The lifter's worm motor must slide along a plywood deck to tension its chain, and needs a mounting to do it on. Quantity: one.

Take the point below the output shaft as datum, x along the chain. The motor's base is 70 × 52 mm, with four M6 threads, 13 mm deep, at 54 × 38 mm. The deck has four slots for M8 bolts from below, at 112 × 34 mm, with 10 mm of travel in x. The output shaft lies 41 mm above the motor's base.

The chain pulls with 2.3 kN at most, forward and 20° upward, along its upper run, which leaves the top of a sprocket of 18 mm pitch radius on the output shaft, 40 mm to one side of the motor's middle. A jack screw pushes back on the motor's base, 17 mm above the deck; the screw is 8 mm thick and must pass over your piece. The jack's block begins 79 mm ahead when the motor is fully forward. The underside has to slide freely.

A flat plate does this, provided nothing stands out below. I use 6.35 mm stainless 304, cut by laser; it needs no paint, which would wear off as the plate slides.

It measures 140 × 58 mm, so it carries the deck bolts ahead of and behind the motor and still stops 9 mm short of the jack's block. The jack screw passes more than 6 mm above it.

Four M6 holes are countersunk from below, so the motor's screws lie flush. The four M8 holes are tapped in the plate, and the bolts can be loosened from under the robot without holding a nut.

The chain pulls 2.2 kN forward, 30 mm above the jack screw, and 0.8 kN upward. With the 42 N m on its sprocket, that tips the motor with 108 N m. Over 112 mm this, and half the upward pull, lifts the rear pair of bolts with 1.4 kN. The upward pull, 40 mm off the middle, also tilts the motor sideways with 31 N m. Over the 34 mm between the bolts of a pair, that brings the rear bolt on the chain's side to 1.1 kN. Over the 29 mm from motor screw to bolt, this bends that half of the plate at about 260 MPa across its countersink. 304 yields at 205 MPa, so the plate as drawn can bend for good. It must be cut from duplex stainless 2205 instead, which yields at 450 MPa and needs no paint either; its shape stays.

The model, in build123d:

```python
"""Motor plate, drawn upside down: its sliding underside is the face at z = 0, with the origin at the datum."""

from build123d import *

SIDES = (-1, 1)
PLATE = 6.35  # quarter-inch stock for 6 mm plate
CLEAR = {3: 3.2, 5: 5.5, 6: 6.6, 8: 9, 10: 10.5}  # clearance holes
SINK_D = {6: 13.44, 8: 17.92}  # ISO 10642 heads
WORM_PAD_HOLES = (54, 38)
MOTOR_PLATE = (140, 58)
MOTOR_PLATE_BOLTS = (112, 34)


def grid(size, at=(0, 0)):
    """Four points at the corners of a rectangle."""
    return [(at[0] + i * size[0] / 2, at[1] + j * size[1] / 2) for i in SIDES for j in SIDES]


with BuildPart() as part:
    with BuildSketch():
        RectangleRounded(*MOTOR_PLATE, 6)
        with Locations(grid(MOTOR_PLATE_BOLTS)):
            Circle(8 / 2, mode=Mode.SUBTRACT)
    extrude(amount=-PLATE)
    with Locations(grid(WORM_PAD_HOLES)):
        CounterSinkHole(CLEAR[6] / 2, SINK_D[6] / 2, counter_sink_angle=90)

result = part.part
```
